- Port end closure of a dry camera hull that lies across an underwater vehicle.
- Datum: the end face of the hull's clear acrylic tube, on its axis.
- Tube: 110 mm outside. Bore 101.8 mm for the first 7.5 mm, then a ramp to a 100 mm sealing bore from 10 to 18.5 mm in.
- Seal: O-ring 95 x 3 mm.
- Two 2.2 mm thread-forming screws enter through the tube 5 mm from its end, at 120° and 300° (from straight ahead, counted upward).
- Outboard, a flat bracket 5 mm thick lies 52 mm from the datum. Its two M4 x 14 screws are 13 mm aft and 6 mm up, and 3 mm aft and 13 mm up.
- Inside, keep a space 72 mm across free, to 15 mm outboard of the datum.
- 15 bar outside; 15 N on the bracket.
- It must come off for service. The closure at the hull's other end has a vent screw.
- 100 a year.

Water drives the closure onto the tube with 11.8 kN (π/4 x 100² x 1.5), so the screws only have to hold it at the surface. A half sphere carries the pressure with little material: at 55 mm radius and a 6 mm wall the stress is 6.9 MPa (1.5 x 55 / 12). Acetal bar suits this, turns well and needs no coating.

The spigot is 18 mm long, with a groove 4 mm wide for the 3 mm cord. Its mouth is 85 mm across, clear of the 72 mm space, and 5.2 mm of wall remains under the groove. The screws sit in the wider part ahead of the seal, so their holes stay on the wet side.

The pole is flat for the bracket and 16 mm thick, so the M4 holes end 3 mm short of the dry side. Two shallow notches in the rim let a plastic lever start the dome off its O-ring. Open the vent screw in the other closure before any other screw of the hull, with face and body out of line with both ends: a hull that has leaked at depth can hold pressure. Each bar inside pushes the dome off with 785 N (π/4 x 100² x 0.1), and its two 2.2 mm screws shear at about 1.4 kN (2 x 2 mm² of core x 350 MPa), so from about 1.8 bar they no longer hold it.

The part in CadQuery (millimetres):

```python
"""Port dome. The origin is the brief's datum; x points ahead, y down and z outboard."""

import math
import cadquery as cq

DOWN = (0, 0, -1)
PITCH = {2: 0.4, 2.5: 0.45, 3: 0.5, 4: 0.7, 5: 0.8, 10: 1}  # coarse threads, but for M10 x 1
PILOT = {2.2: 1.7, 2.9: 2.3, 4.2: 3.3}  # holes for thread-forming screws
HULL_D = 110
HULL_BORE = 100
DOME_POLE, DOME_FLOOR, DOME_SPIGOT, DOME_WALL = 52, 36, 18, 6
DOME_SCREW_Z, DOME_SCREW_ANGLES = -5, (120, 300)  # screws keep the dome in the clear tube, on the wet side of its seal
HULL_RELIEF = 101.8
HULL_RELIEF_L = 7.5
PRY_ANGLES, PRY_AT, PRY_D, PRY_H = (145, 290), 57, 10, 1.5  # notches in each dome's rim for a plastic lever
POLE_SCREWS = [(-13, 6), (-3, 13)]


def polar(r, angle, *rest):
    return (r * math.cos(math.radians(angle)), r * math.sin(math.radians(angle)), *rest)


def bore(at, along, d, depth, thread=0):
    """A drilled hole; depth is to the drill's tip, and thread the length that is tapped to d."""
    r = (d - PITCH[d] if thread else d) / 2
    tapped = [(d / 2, thread), (r, thread)] if thread else []
    hole = (
        cq.Workplane("XZ")
        .polyline([(0, 0), (d / 2, 0), *tapped, (r, depth - 0.6 * r), (0, depth)])
        .close()
        .revolve(360, (0, 0, 0), (0, 1, 0))
    )
    return cq.Workplane(obj=hole.val().moved(cq.Plane(origin=at, normal=along).location))


HULL_GROOVE, HULL_GROOVE_H = (-15, -11), 2.3  # for 3 mm cord


def rise(radius, other):
    return math.sqrt(radius ** 2 - other ** 2)


r, inner, mouth, spigot = HULL_D / 2, HULL_D / 2 - DOME_WALL, HULL_BORE / 2 - 7.5, HULL_BORE / 2 - 0.1
shoulder = HULL_RELIEF / 2 - 0.1
root = HULL_BORE / 2 - HULL_GROOVE_H

# The half section (radius, z) of a turned piece.
dome = (
    cq.Workplane("XZ")
    .moveTo(0, DOME_POLE)
    .lineTo(rise(r, DOME_POLE), DOME_POLE)
    .threePointArc(polar(r, 45), (r, 0))
    .lineTo(shoulder, 0)
    .lineTo(shoulder, -HULL_RELIEF_L)
    .lineTo(spigot, -HULL_RELIEF_L - 1)
    .lineTo(spigot, HULL_GROOVE[1])
    .lineTo(root, HULL_GROOVE[1])
    .lineTo(root, HULL_GROOVE[0])
    .lineTo(spigot, HULL_GROOVE[0])
    .lineTo(spigot, -DOME_SPIGOT + 1)
    .lineTo(spigot - 1, -DOME_SPIGOT)
    .lineTo(mouth + 0.5, -DOME_SPIGOT)
    .lineTo(mouth, -DOME_SPIGOT + 0.5)
    .lineTo(mouth, rise(inner, mouth))
    .threePointArc(polar(inner, 40), (rise(inner, DOME_FLOOR), DOME_FLOOR))
    .lineTo(0, DOME_FLOOR)
    .close()
    .revolve(360, (0, 0, 0), (0, 1, 0))
)

notches = (
    cq.Workplane("XY")
    .pushPoints([polar(PRY_AT, -a) for a in PRY_ANGLES])
    .circle(PRY_D / 2)
    .extrude(PRY_H)
)
dome = dome.cut(notches)

for x, y in POLE_SCREWS:
    dome = dome.cut(bore((x, -y, DOME_POLE), DOWN, 4, 13, 10.2))
for a in DOME_SCREW_ANGLES:
    dome = dome.cut(bore(polar(HULL_RELIEF / 2, -a, DOME_SCREW_Z), polar(-1, -a, 0), PILOT[2.2], 6.5))

result = dome
```
